The turning waist of a show robot reports its angle through a small gear on a potentiometer. The waist gear has 85 teeth, module 1, 20° pressure angle and an 8 mm face; its axis is 51 mm from the potentiometer's. With the waist gear's lower face as datum, the potentiometer's threaded bush ends 2 mm below it, its 6 mm D-shaft reaches 14 mm above it, and a lid lies 20 mm above it. The waist can turn 102° between its end stops, and the potentiometer allows three turns. Only the sensor's own friction loads the teeth. The space is dry and covered, and the yearly need is one.

The 51 mm centre distance leaves 102 - 85 = 17 teeth at module 1. The ratio of 5 turns the sensor 102 x 5 = 510°, or 1.4 of its three turns.

The blank is turned from C360 brass and its 6 mm bore reamed in the same chucking, so the teeth run true to the shaft. The teeth are then hobbed 8 mm wide, to match the gear, and thinned by 0.18 mm for backlash.

A 6 mm long hub takes an M3 set screw that bears on the shaft's flat. The hub faces up, because the potentiometer's bush leaves only 2 mm below the teeth. It ends level with the shaft, 6 mm under the lid. At 14 mm across it is smaller than the 14.5 mm tooth root, so the hob can run out over it.

CAD program (CadQuery, mm):

```python
"""Sensor pinion, drawn upside down: z = 0 is the upper face of its teeth as fitted, 8 mm above the waist gear's lower face, and +z points down."""

from math import atan2, cos, pi, radians, sin
import cadquery as cq

GEAR_T = 8
PINION_TEETH = 17
MODULE = 1
PINION_HUB_D, PINION_HUB_L, PINION_BORE, BACKLASH = 14, 6, 6, 0.18
CHAMFER = 0.3
TAP_D = 3


def gear_outline(teeth):
    """Involute teeth of 20 degrees, one of them on +x."""
    pitch = MODULE * teeth / 2
    base, root, tip = pitch * cos(radians(20)), pitch - 1.25 * MODULE, pitch + MODULE
    low = max(base, root)

    def involute(r):
        roll = max(r * r / base / base - 1, 0) ** 0.5
        return roll - atan2(roll, 1)

    def at(r, side, middle):
        half = (pi * MODULE / 2 - BACKLASH) / 2 / pitch + involute(pitch) - involute(r)
        return r * cos(middle + side * half), r * sin(middle + side * half)

    outline = cq.Workplane("XY").moveTo(*at(root, -1, 0))
    for i in range(teeth):
        middle = 2 * pi * i / teeth
        if i > 0:
            outline = outline.lineTo(*at(root, -1, middle))
        if low > root:
            outline = outline.lineTo(*at(low, -1, middle))
        outline = outline.threePointArc(at((low + tip) / 2, -1, middle), at(tip, -1, middle))
        outline = outline.lineTo(*at(tip, 1, middle))
        outline = outline.threePointArc(at((low + tip) / 2, 1, middle), at(low, 1, middle))
        if low > root:
            outline = outline.lineTo(*at(root, 1, middle))
    return outline.close()


hub = cq.Workplane("XY").circle(PINION_HUB_D / 2).extrude(-PINION_HUB_L)
grub_hole = (
    cq.Workplane("YZ", origin=(0, 0, -PINION_HUB_L / 2))
    .circle(TAP_D / 2)
    .extrude(PINION_HUB_D / 2 + 0.5)
)

pinion = (
    gear_outline(PINION_TEETH)
    .extrude(GEAR_T)
    .union(hub)
    .faces(">Z")
    .workplane(origin=(0, 0, 0))
    .hole(PINION_BORE)
)
# both rims of the hub's end, then the bore's rim on the toothed end
pinion = pinion.faces("<Z").edges().chamfer(CHAMFER)
pinion = pinion.edges(cq.selectors.NearestToPointSelector((0, 0, GEAR_T))).chamfer(CHAMFER)

result = pinion.cut(grub_hole)
```
